Inside the short-circuit magnet of a breaker pole, a plunger needs a guide that also holds the fixed core and keeps both off the coil. It must be non-magnetic, insulating and flame retardant.

Measure x along the magnet's axis from a case partition. The steel frame has two 1 mm legs with 7.7 mm holes, at x 3.6 to 4.6 and 17.9 to 18.9. Between them sits a coil of 7.8 mm inside diameter. Behind the frame there is 10 mm of room across. The guide must end by x 20 and may not slide along the axis.

The plunger's head is 5.4 mm thick, rests from x 0 to 8.3 and moves 3.7 mm, until it strikes the core. The knurled core is 5.65 mm thick and occupies x 12 to 19. A 2.2 mm stem on the plunger passes through it and out at the far end.

The coil carries 63 A continuously, in cabinet air up to 40 °C. 200,000 a year.

A plain tube would guide the plunger, but it could slide, and the core could be knocked out of it. A collar and a lip prevent these.

I mould it in glass-filled, flame-retardant nylon, which stays stiff beside a warm coil. The outside is 7.6 mm, to pass the frame's holes and the coil. The bore is 5.6 mm, leaving a 1 mm wall.

The collar, 9 mm across and 3.6 mm long, fills the space between partition and frame, so the tube is trapped both ways.

The core is 0.05 mm larger than the bore and is pressed in. Each short-circuit trip drives the plunger against it, so a 0.9 mm lip closes the far end behind it. The lip's 3.2 mm hole leaves 0.5 mm round the stem.

From the core to the open end the bore widens to 5.88 mm. This lets the mould's core pin draw out and gives the plunger 0.1 mm or more of clearance all round. The mould halves meet in a plane through the axis and open sideways, so the collar is no undercut.

CAD program (build123d, mm):

```python
"""Coil tube. Its collar bears on the magnet frame, and its lip holds the core. The brief's x is z here, from the same zero."""

from build123d import *

PARTITION = 24.5
FRAME_T = 1
FRAME_BACK = -20.4
TUBE_D, TUBE_BORE, TUBE_L, TUBE_LIP = 7.6, 5.6, 19, 0.9
CORE_L = 7


def outline(points):
    """A face from its corners; a third number rounds that corner."""
    if sum(a[0] * b[1] - b[0] * a[1] for a, b in zip(points, points[1:] + points[:1])) < 0:
        points = points[::-1]
    with BuildSketch() as face:
        Polygon(*[p[:2] for p in points], align=None)
        for x, y, *radius in points:
            if radius:
                fillet(face.vertices().sort_by_distance((x, y, 0))[0], radius[0])
    return face.sketch


def lathe(profile):
    with BuildPart() as body:
        with BuildSketch(Plane.XZ):
            add(outline(profile))
        revolve(axis=Axis.Z)
    return body.part


r, collar, end = TUBE_D / 2, PARTITION + FRAME_BACK - FRAME_T / 2, TUBE_L + TUBE_LIP

result = lathe([(TUBE_BORE / 2 + 0.14, 0), (r + 0.7, 0), (r + 0.7, collar), (r, collar), (r, end), (1.6, end), (1.6, TUBE_L), (TUBE_BORE / 2, TUBE_L),
              (TUBE_BORE / 2, TUBE_L - CORE_L)])
```
